At the rear end of a spindle shaft, two bearing inner rings (15 mm bore, 20.6 mm outside) must be clamped against a shoulder and released again at service. Take the rear ring's outer face as datum: the shaft ends 0.5 mm inside it and has an M8 x 1.25 hole threaded 16 mm deep, whose hand is to be settled with this part. A fixed cover begins 5.5 mm behind the datum. Springs push rearwards on the rings with 72 N. Seen from the rear, the shaft turns clockwise at 24,000 rpm. 2,000 are needed each year.

Bearing drag always holds the rings back against the shaft's rotation. Seen from the rear it acts anticlockwise on the screw head, which would undo a right-hand thread. The thread is therefore left-hand, and the drag tightens it.

The screw is turned from 42CrMo4, with the hexagon milled and the whole blackened. Its 19 mm head covers most of the inner ring's face but stays inside the ring's 20.6 mm outside, clear of anything that stands still. The head is 4.5 mm high, which leaves 1 mm to the cover. The last 3 mm is a 13 mm hexagon for a socket.

A 6.2 mm neck, 3 mm long, lets the thread run out before the head, so the head seats flat. The shank is 14 mm long in a 16 mm thread, so it cannot bottom, and about 10 mm of thread engages.

CAD program (build123d, mm):

```python
"""Shaft screw."""

from math import dist
from build123d import *

TAIL_D = 19
RELIEF_L = 3
SCREW_L, SCREW_HEAD_L, SCREW_AF, SCREW_HEX_L, SCREW_NECK_D = 14, 4.5, 13, 3, 6.2
SHAFT_TAP = (8, 1.25, 16)


def section(outside, inside):
    """Outside and inside of a turned piece as (diameter, z), front to rear. A third number chamfers that corner."""
    loop = outside + inside[::-1]
    corners = []
    for i, (d, z, *size) in enumerate(loop):
        ends = [(p, size[0] / dist((d / 2, z), (p[0] / 2, p[1]))) for p in (loop[i - 1], loop[(i + 1) % len(loop)]) if size]
        corners.append([(d + (p[0] - d) * t, z + (p[1] - z) * t) for p, t in ends] or [(d, z)])
    return sum(corners[:len(outside)], []), sum(corners[len(outside):], [])[::-1]


SHAFT_SCREW = section([(SHAFT_TAP[0], -SCREW_L, 0.9), (SHAFT_TAP[0], 0), (TAIL_D, 0), (TAIL_D, SCREW_HEAD_L)], [(0, -SCREW_L), (0, SCREW_HEAD_L)])


def turned(outside, inside):
    with BuildPart() as piece:
        with BuildSketch(Plane.XZ):
            Polygon(*[(d / 2, z) for d, z in outside + inside[::-1]], align=None)
        revolve(axis=Axis.Z)
    return piece.part


def ring(d, bore, face, other_face=0):
    ends = sorted((face, other_face))
    return turned([(d, z) for z in ends], [(bore, z) for z in ends])


def hexagon_waste(af, start, length):
    """What is not metal round a hexagon."""
    with BuildPart() as waste:
        with BuildSketch(Plane.XY.offset(start)):
            Circle(af)
            RegularPolygon(af / 2, 6, major_radius=False, mode=Mode.SUBTRACT)
        extrude(amount=length)
    return waste.part


with BuildPart() as screw:
    add(turned(*SHAFT_SCREW))  # left-hand thread
    add(ring(TAIL_D, SCREW_NECK_D, -RELIEF_L, 0), mode=Mode.SUBTRACT)
    add(hexagon_waste(SCREW_AF, SCREW_HEAD_L - SCREW_HEX_L, SCREW_HEX_L), mode=Mode.SUBTRACT)

result = screw.part
```
